- Joins a ring magnet to a motor shaft and closes the magnetic circuit behind the poles.
- Datum: the magnet's rear face, on the shaft axis.
- Magnet: one brittle ring, 41 mm inside, 47 mm outside, 12 mm long, ten poles. It needs a definite axial position.
- Shaft: knurled seat of 11.02 mm, pressed in. A shaft collar ends the seat 13 mm forward of the datum.
- Stator bore: 48 mm.
- If the robot's wheel skids, up to 3.9 N·m pass between shaft and magnet.
- Torque 0.70 N·m peak, up to 4,000 r/min.
- The rotor may warm by 100 K. The magnet ring then hardly grows.
- 6,000 pieces a year.

A press fit could crack the ring when the core warms up, so the magnet is bonded. A steel core 40.8 mm across grows by 40.8 × 12e-6 × 100 = 0.05 mm. I leave 0.1 mm all round for an elastic adhesive, which takes this up. The bond is hardly loaded, even in a skid: 3,900 N·mm on a radius of 20.4 mm and 1,540 mm² is 0.12 MPa.

The poles need soft iron behind them, and the shape is a plain turned ring. Free-cutting steel serves both and machines fast. I leave the ring solid: hollowing it would save weight but add a cut.

At the front a lip, 43.5 mm across and 1 mm thick, stops the magnet. It brings the core to 13 mm, up to the shaft's collar, and stays well inside the stator bore.

The 11 mm bore is cut in the same chucking as the outside, so the core runs true. That alone does not centre the magnet: in its bond gap it could sit 0.1 mm to one side, a fifth of the 0.5 mm air gap. A fixture must therefore centre it on the shaft's axis while the adhesive cures. Chamfers at both ends lead the shaft in.

The model, in FreeCAD:

```python
"""Rotor core. The magnet is bonded on it, against the lip. The bond line is elastic, since the core grows with heat and the ring does not."""

import FreeCAD as App
import Part
from FreeCAD import Vector

LEAD_IN = 0.5  # chamfer of bores, pilots and shaft ends
SHEET, SQUARE_SHEETS, END_SHEETS = 0.5, 20, 2
BAND = SQUARE_SHEETS * SHEET
SPIGOT_L = END_SHEETS * SHEET
STACK = BAND + 2 * SPIGOT_L
STATOR_BORE = 48
AIR_GAP = 0.5
MAGNET_T = 3
BOND_LINE = 0.1
CORE_LIP_D, CORE_L = 43.5, STACK + 1
LIP_EDGE = 0.2
MAGNET_BORE = STATOR_BORE - 2 * (AIR_GAP + MAGNET_T)
CORE_D, CORE_BORE = MAGNET_BORE - 2 * BOND_LINE, 11


def section(*corners):
    """The half section (radius, z) of a round piece."""
    points = [Vector(r, 0, z) for r, z in corners]
    return Part.Face(Part.makePolygon(points + points[:1]))


core = section(
    # bore
    (CORE_BORE / 2 + LEAD_IN, 0),
    (CORE_BORE / 2, LEAD_IN),
    (CORE_BORE / 2, CORE_L - LEAD_IN),
    (CORE_BORE / 2 + LEAD_IN, CORE_L),
    # lip
    (CORE_LIP_D / 2 - LIP_EDGE, CORE_L),
    (CORE_LIP_D / 2, CORE_L - LIP_EDGE),
    (CORE_LIP_D / 2, STACK + LIP_EDGE),
    (CORE_LIP_D / 2 - LIP_EDGE, STACK),
    # magnet seat
    (CORE_D / 2, STACK),
    (CORE_D / 2, LEAD_IN),
    (CORE_D / 2 - LEAD_IN, 0),
).revolve(Vector(0, 0, 0), Vector(0, 0, 1), 360)

result = core
Part.show(result)
```
